- Elastic element of the jaw coupling between a 0.37 kW motor and a vacuum pump, at about 1,410 rpm, all day.
- Datum: the coupling's axis and the middle of the gap between its two hubs. The hub bodies stand 12 mm apart.
- Each hub has three jaws, 11 mm long, 32 mm across outside and 18 mm inside. Each jaw spans 36° and has radial flanks. The two sets interleave evenly, which leaves six spaces of 24°.
- Torque is 2.5 N m at full power, and about twice that for a moment at each start. There should be no free play.
- The motor's hub slides in endwise, where the fitter can't see it.
- A fan's sleeve turns with the coupling and surrounds it, 34 mm wide inside.
- Cooling air flows round it in rooms up to 40 °C. Oil may weep from a shaft seal nearby.
- Quantity: 3,000 a year, one per pump.

Six rubber legs fill the six 24° spaces, so the jaws meet no free play when the motor starts. In one direction three legs carry the load. At a 12.5 mm mean radius, 5 N m makes 400 N, or 133 N a leg. Each leg bears on about 7 × 9 mm, which gives 2.1 MPa at the start and half that in running.

The spider is compression moulded from NBR, because oil from the seal would swell natural rubber.

- **Length, 11 mm:** it leaves 0.5 mm to each hub body, so the rubber isn't pinched endwise.
- **Outside, 32 mm:** flush with the jaws, it uses their full height and keeps 1 mm from the fan's sleeve.
- **Core, 17.4 mm:** it joins the legs and clears the jaws' inner faces by 0.3 mm.
- **Hole, 9 mm:** it leaves a ring 4.2 mm thick, close to the legs' own width, so the rubber cures evenly.
- **Bevels, 1 mm on the end edges:** they guide the unseen jaws into their spaces.

The model, in FreeCAD:

```python
"""Spider. Its legs are bevelled, so that the jaws find their way in."""

import FreeCAD as App
import Part
from FreeCAD import Vector
import math

HUB_D = 32
JAW_L = 11
JAW_BORE = 18
JAW_ANGLE = 36


def polar(radius, angle):
    a = math.radians(angle)
    return Vector(radius * math.cos(a), radius * math.sin(a), -JAW_L / 2)


def outline(count):
    """Legs around a core, with a gap of JAW_ANGLE centred on +x."""
    outer = HUB_D / 2
    inner = JAW_BORE / 2 - 0.3
    pitch = 360 / count
    edges = []
    for k in range(count):
        gap = k * pitch
        a = gap + JAW_ANGLE / 2
        b = gap + pitch - JAW_ANGLE / 2
        edges += [
            Part.Arc(polar(inner, gap - JAW_ANGLE / 2), polar(inner, gap), polar(inner, a)).toShape(),
            Part.LineSegment(polar(inner, a), polar(outer, a)).toShape(),
            Part.Arc(polar(outer, a), polar(outer, gap + pitch / 2), polar(outer, b)).toShape(),
            Part.LineSegment(polar(outer, b), polar(inner, b)).toShape(),
        ]
    return Part.Face(Part.Wire(edges))


spider = outline(6).extrude(Vector(0, 0, JAW_L))

# All edges of the top and bottom faces
rims = [e for e in spider.Edges if abs(abs(e.CenterOfMass.z) - JAW_L / 2) < 1e-3]
spider = spider.makeChamfer(1, rims)

spider = spider.cut(Part.makeCylinder(4.5, 2 * JAW_L, Vector(0, 0, -JAW_L)))

result = spider
Part.show(result)
```
